Design the part on top of a swivelling shaft by which a drive module is lifted and its swivel ended. Datum: the shaft's axis and its top face.

The shaft is 50 mm thick with a 32 mm bore, which a spring passes through. In its top face are four M4 threads on a 41 mm circle, at 45° to the x axis, and two 4 mm dowels at y ±20.5. A 3 mm gear goes on top of your part under the same screws, whose heads are 2.2 mm high. All this must stay within 13 mm above the shaft.

Two rollers push up from below with 413 N each, at any swivel angle, between 41.4 and 52.4 mm from the axis. At ±100° the swivel must end against 24 mm rubber sleeves. These stand 83 mm from the axis, at ±66.8° from +x; zero swivel is toward -x. The wheels can twist with 50 N m. A fixed post begins at x -90. The gear's pinion, 75 mm across its teeth, stands beside your part and begins at x 53. Yearly number: 400.

The rollers need a flat track at every angle, so the part is a disc of 52 mm radius with one finger. Its rim stays 1 mm clear of the pinion, and the rollers' last 0.4 mm overhang it. I laser cut it from 6 mm C45. With the gear and screw heads the stack is 11.2 mm of the 13 allowed.

Each roller pushes about 22 mm outside the shaft. The section there is a chord 91 mm long: 413 × 22 / (91 × 6² / 6) = 17 MPa.

The finger is 14 mm wide and reaches 84 mm from the axis, 6 mm short of the fixed post. It meets a sleeve at 81 mm with 50 / 0.081 = 617 N. At the disc's edge that bends it with 617 × 29 / 196 = 91 MPa, which C45 takes easily.

M4 screws in clearance holes shouldn't carry that twist, so the two dowels do: 50 / 0.041 = 1,220 N each, or 97 MPa in shear. Their holes are reamed together with the shaft, then opened to 4.03 mm so that the disc lifts off. The 33 mm centre hole clears the spring.

The part in build123d (millimetres):

```python
"""Lift disc. Two rollers lift it; its finger ends the swivel at the rubber sleeves, and two dowels take that torque."""

from math import cos, radians, sin
from build123d import *

SPRING_BORE = 32
DISC_R, DISC_T, DISC_PCD, FINGER, DOWEL = 52, 6, 41, (84, 14), (4, 16)
DOWEL_HOLES = [(0, side * DISC_PCD / 2) for side in (-1, 1)]
DOWEL_HOLE = DOWEL[0] + 0.03
CLEAR = {3: 3.4, 4: 4.5, 5: 5.5, 6: 6.6, 8: 9, 10: 11}         # ISO 273 clearance holes


def circle_of(count, pcd, start=45):
    return [(pcd / 2 * cos(radians(start + 360 * k / count)), pcd / 2 * sin(radians(start + 360 * k / count))) for k in range(count)]


def holes(spots, d):
    """Round holes in the sketch in hand."""
    with Locations(*spots):
        Circle(d / 2, mode=Mode.SUBTRACT)


with BuildPart() as disc:
    with BuildSketch():
        Circle(DISC_R)
        RectangleRounded(*FINGER, 3, align=(Align.MAX, Align.CENTER))
        holes([(0, 0)], SPRING_BORE + 1)
        holes(circle_of(4, DISC_PCD), CLEAR[4])
        holes(DOWEL_HOLES, DOWEL_HOLE)
    extrude(amount=DISC_T)

result = disc.part
```
